- Job: the right-hand long member of a patrol robot's welded frame, from drive unit to rear casters.
- Datum: x forward from the drive axle, heights from the ground. The rail's top face lies at 200 and its middle 170 right of the robot's centre.
- Welded neighbours: front plate on the end at x = 214; cross tubes on the inner side at x = -505, -215 and -35; side plate on the outer side from x = -200 to 105; caster plate underneath from -501 to -389, and a threaded bar from -368 to -236; shell tabs on the outer side at -354 and 189.
- M6 screws enter from above at x = -185 and 25 (mast) and 70 and 132 (deck), and from the inner side at x = 152 and 194 (sensor box).
- Worst load: 800 N upward from one caster, 280 behind the end of the side plate.
- Outdoors, wet. 150 a year.

The caster load governs: 800 x 280 = 224,000 N mm where the side plate ends. Square tube of 30 x 30 x 3 has a section modulus of about 2,610 mm³, so the stress there is 86 MPa. Aluminium 6061-T6 keeps roughly 105 MPa of yield beside a weld, so it holds, and flat faces on all sides make every welded joint a plain tee or lap.

The rail is sawn to 734 mm and ends flush with the rearmost cross tube. A 3 mm wall is too thin for a good M6 thread, so the six screw places are 9 mm holes for rivet nuts, four on top and two on the inner side. The nearest of them to the loaded section is at x = -185, where the side plate already backs the tube. The front plate shuts the front end, so a 4 mm hole underneath, 14 from that end, lets water out.

The part in CadQuery (millimetres):

```python
"""Right rail.

x is forward from the drive axle, y to the robot's left, z up; y and z start from the tube's middle, 170 right of the robot's centre and 185 above the ground.
"""

import cadquery as cq

TUBE = 30
TUBE_WALL = 3
TUBE_R = 2
RAIL_X0 = -520
RAIL_X1 = 214
RIVET_NUT_D = 9
LEG_BOLT_X = (-185, 25)
BOX_BOLT_X = (152, 194)
DECK_BOLT_X = (70, 132)


def tube(x0, x1):
    section = cq.Workplane("YZ", origin=(x0, 0, 0))
    outside = section.rect(TUBE, TUBE).extrude(x1 - x0).edges("|X").fillet(TUBE_R)
    inside = section.rect(TUBE - 2 * TUBE_WALL, TUBE - 2 * TUBE_WALL).extrude(x1 - x0)
    return outside.cut(inside)


# For rivet nuts: the mast and the deck on top, the sensor box on the inner side.
top_holes = (
    cq.Workplane("XY", origin=(0, 0, TUBE / 2))
    .pushPoints([(x, 0) for x in LEG_BOLT_X + DECK_BOLT_X])
    .circle(RIVET_NUT_D / 2)
    .extrude(-5)
)
box_holes = (
    cq.Workplane("XZ", origin=(0, TUBE / 2, 0))
    .pushPoints([(x, 0) for x in BOX_BOLT_X])
    .circle(RIVET_NUT_D / 2)
    .extrude(5)
)

# The last hole is the drain underneath.
drain = cq.Workplane("XY", origin=(RAIL_X1 - 14, 0, -TUBE / 2)).circle(4 / 2).extrude(5)

result = tube(RAIL_X0, RAIL_X1).cut(top_holes).cut(box_holes).cut(drain)
```
